One of two hinged jaws in an air gripper. Datum: its hinge axis Y; Z along the jaw, X toward the opposite jaw, mm.
- It turns on a 7.47 pin between cheeks 14.5 apart, from 8° inward to 15° outward.
- A roller, 5.96 across and 3.4 long, drives it in the middle plane. The roller moves straight along a line 16 from the hinge, from 2.25 below it to 4.25 above, inside a slit 3.6 wide in a 10 mm rod. The slit ends 8.5 below the roller's centre.
- The opposite jaw's prongs lie more than 3.7 off the middle plane and come within 10.9 of this hinge.
- The slot's floor is 13.5 below the hinge.
- Fingers: M6 along X at Z 23 and 45; M4 along Y at the same heights, 6 behind the gripping face. The tip is at Z 52.
- Loads: up to 407 N at the roller, 150 N at Z 45.
- Greased; 1,000 a year.

The roller bears on a 3 mm line with up to 407 N, about 1,300 MPa of contact pressure, so the steel must be hard: 42CrMo4, milled, hardened, then ground where it runs.

The bar is 13 x 14.42 mm, which gives 0.08 mm of play between the cheeks and long threads for the fingers. The heel keeps that thickness only to 8 mm from the hinge, clear of the opposite prongs. From there a tongue 3.2 mm thick and 13 mm high enters the slit with 0.2 mm on each side. Its tip is chamfered to find the slit.

The fork is 6 mm wide. Along it the roller's centre moves from 16.0 to 16.55 mm, so the roller's edge reaches 19.5 mm and the tongue ends at 20. The ground flanks run out into a 6.6 mm relief, about 1 mm short of the roller's track. Beside the relief the arm is stressed most: 407 N x 4.4 mm / 6.5 mm³ is about 280 MPa, low for hardened steel.

The model, in OpenSCAD:

```openscad
// Jaw. The left jaw: its heel is cut down to a tongue.

$fn = 96;

EDGE = 0.3;  // broken edges
LEAD = 0.5;  // lead-in of seats and spigots
SINK = 0.15;  // countersink of a tapped hole, beyond the thread
M4 = [4, 0.7, 3.3];
M6 = [6, 1, 5];
SLOT_W = 14.5;
PIVOT_D = 7.5;
HEAD_SLIT_W = 3.6;
JAW_W = 13;
JAW_L = 52;
JAW_TAIL = 8;
JAW_PLAY = 0.08;  // the cheeks' coat takes 0.03 of the play
FINGER_ZS = [23, 45];  // tapped holes for the user's fingers
SIDE_HOLE_X = 0.5;
HEEL_TOP = 9;
HEEL_ROOT = 8;
HEEL_BLEND = 2;
HEEL_R = 0.5;
PRONG_L = 20;
PRONG_GAP = 0.2;
TONGUE_H = 13;
FORK_W = 6;
FORK_ROOT = 13.5;
FORK_RELIEF_D = 6.6;  // the ground flanks run out into a drilled relief, 1 short of the roller's track
JAW_T = SLOT_W - JAW_PLAY;
TONGUE_T = HEAD_SLIT_W - 2 * PRONG_GAP;
HEEL_END = HEEL_TOP + 2 * HEEL_BLEND;
eps = 0.01;

// A box that stands on z = 0, centred in x and y.
module box_on_base(x, y, z) {
    translate([-x / 2, -y / 2, 0]) cube([x, y, z]);
}

// A through hole along z, centred, with a 90 degree countersink at both ends.
module countersunk_hole(d, sink, length) {
    r = d / 2;
    end = length / 2;
    rotate_extrude()
        polygon([
            [0, -end - eps], [r + sink + eps, -end - eps], [r, -end + sink],
            [r, end - sink], [r + sink + eps, end + eps], [0, end + eps]
        ]);
}

// The bar, with its top and upright edges broken.
module bar() {
    length = JAW_TAIL + JAW_L;
    translate([0, 0, -JAW_TAIL])
        hull() {
            box_on_base(JAW_W, JAW_T - 2 * EDGE, length - EDGE);
            box_on_base(JAW_W - 2 * EDGE, JAW_T, length - EDGE);
            box_on_base(JAW_W - 2 * EDGE, JAW_T - 2 * EDGE, length);
        }
}

// The heel, blended into the bar.
module heel() {
    steps = 24;
    blend = [for (i = [0:steps]) let (a = 270 - 90 * i / steps)
        [JAW_W / 2 + HEEL_BLEND + HEEL_BLEND * cos(a), HEEL_TOP + HEEL_BLEND + HEEL_BLEND * sin(a)]];
    rotate([90, 0, 0])
        linear_extrude(JAW_T, center = true)
            polygon(concat(
                [[0, -JAW_TAIL], [PRONG_L, -JAW_TAIL], [PRONG_L, HEEL_TOP]],
                blend,
                [[JAW_W / 2, HEEL_END], [0, HEEL_END]]
            ));
}

// The fork for the rollers, with its relief and lead-in.
module fork() {
    rotate([90, 0, 0])
        linear_extrude(2 * JAW_T, center = true) {
            translate([FORK_ROOT, 0]) circle(d = FORK_RELIEF_D);
            translate([FORK_ROOT, -FORK_W / 2]) square([PRONG_L, FORK_W]);
            polygon([
                [PRONG_L - LEAD, -FORK_W / 2],
                [PRONG_L + eps, -FORK_W / 2 - LEAD - eps],
                [PRONG_L + eps, FORK_W / 2 + LEAD + eps],
                [PRONG_L - LEAD, FORK_W / 2]
            ]);
        }
}

// What both jaws have alike.
module jaw_blank() {
    difference() {
        union() {
            bar();
            heel();
        }
        fork();

        // pivot bore, and the tapped holes for fingers, both ways
        rotate([90, 0, 0]) countersunk_hole(PIVOT_D, LEAD, JAW_T);
        for (z = FINGER_ZS) {
            translate([0, 0, z]) rotate([0, 90, 0]) countersunk_hole(M6[0], SINK, JAW_W);
            translate([SIDE_HOLE_X, 0, z]) rotate([90, 0, 0]) countersunk_hole(M4[0], SINK, JAW_T);
        }
    }
}

// Cuts the heel down to the given size in y, from both sides.
module heel_cut(size) {
    linear_extrude(2 * HEEL_END, center = true)
        for (side = [-1, 1])
            translate([HEEL_ROOT, side * (size + JAW_T) / 2 - JAW_T / 2])
                offset(r = HEEL_R) offset(delta = -HEEL_R) square([PRONG_L, JAW_T]);
}

// The lead-in of the prongs' tips.
module tip_chamfers() {
    linear_extrude(TONGUE_H + 2, center = true)
        for (side = [0, 1])
            mirror([0, side])
                polygon([
                    [PRONG_L - LEAD - eps, TONGUE_T / 2 + eps],
                    [PRONG_L + eps, TONGUE_T / 2 - LEAD - eps],
                    [PRONG_L + eps, TONGUE_T / 2 + eps]
                ]);
}

difference() {
    jaw_blank();
    heel_cut(TONGUE_T);
    rotate([90, 0, 0]) heel_cut(TONGUE_H);
    tip_chamfers();  // it finds the rod's slit
}
```
